We need the bar that joins the bare copper earth wires in an outdoor junction box. It takes four wires, each from 1.6 to 5.9 mm thick, fed in side by side and level. An M6 x 10 set screw from above clamps each one, tightened to 4 N m.

The bar stands on three plastic bosses, 8.5 mm across, in a row at 0 and ±24.5 mm. A 4.2 mm screw holds it down at the middle one. The 3.5 mm holes in the outer two must stay open. Between the bosses runs a rib 1.8 mm wide that stands 0.8 mm above their tops, except for 3.25 mm to each side of the middle. It is there to take the torque.

Room: 12 mm wide, 20 mm high. Damp air, -35 to +75 °C. 100,000 a year.

A 9 x 14 mm aluminium extrusion with the rib's groove already in it only needs sawing, drilling and tapping. Tin keeps the aluminium from corroding against copper. At 42.5 mm long the bar rests 1 mm on each outer boss and stays 1.5 mm clear of its hole.

Ports of 6.2 mm pass the 5.9 mm wire. At 8.2 mm pitch, 2 mm of metal is left between neighbours. They are drilled before tapping, so the tap runs out into the port.

Above each port 5.2 mm of thread remains. At 4 N m the screw presses with 4 / (0.2 x 0.006) = 3.3 kN, about 34 MPa over the thread's 98 mm². The tap drill stops so that its point only dimples the wire's seat, with 1.2 mm of metal left down to the groove.

The groove is 2.2 mm wide and 1 mm deep, so the bar sits on the bosses and not on the rib.

The part in FreeCAD (millimetres):

```python
"""Ground bar."""

import FreeCAD as App
import Part
from FreeCAD import Vector

BAR_L, BAR_W, BAR_H, BAR_PITCH = 42.5, 9, 14, 8.2
PORTS = [k * BAR_PITCH for k in (-2, -1, 1, 2)]
PORT_D, PORT_Z = 6.2, 5.7  # takes 14 AWG to stranded 4 AWG
BAR_HOLE_D = 4.5
RIB_T = 1.8
KEY_H, KEY_PLAY = 0.8, 0.2  # the rib stands in a groove under the bar and takes the terminal screws' torque
TERMINAL_D = 6
TERMINAL_PITCH = 1
TAP_DEPTH, TAP_DRILL_DEPTH, TAP_DRILL_POINT = 8.75, 10.3, 1.5  # the tap runs out in the port; the drill only dimples the wire's seat


def turned(*profile):
    """A solid about z from (radius, z) points."""
    points = [Vector(0, r, z) for r, z in profile]
    face = Part.Face(Part.makePolygon(points + points[:1]))
    return face.revolve(Vector(0, 0, 0), Vector(0, 0, 1), 360)


core = (TERMINAL_D - TERMINAL_PITCH) / 2
groove_w = RIB_T + 2 * KEY_PLAY

bar = Part.makeBox(BAR_L, BAR_W, BAR_H, Vector(-BAR_L / 2, -BAR_W / 2, 0))
bar = bar.cut(Part.makeBox(BAR_L, groove_w, KEY_H + KEY_PLAY, Vector(-BAR_L / 2, -groove_w / 2, 0)))
bar = bar.cut(Part.makeCylinder(BAR_HOLE_D / 2, BAR_H))
for x in PORTS:
    bar = bar.cut(Part.makeCylinder(PORT_D / 2, BAR_W, Vector(x, -BAR_W / 2, PORT_Z), Vector(0, 1, 0)))

drill = turned((0, 0), (core, 0), (core, -TAP_DRILL_DEPTH), (0, -TAP_DRILL_DEPTH - TAP_DRILL_POINT))
for x in PORTS:
    bar = bar.cut(drill.translated(Vector(x, 0, BAR_H)))
    bar = bar.cut(Part.makeCylinder(TERMINAL_D / 2, TAP_DEPTH, Vector(x, 0, BAR_H - TAP_DEPTH)))

result = bar
Part.show(result)
```
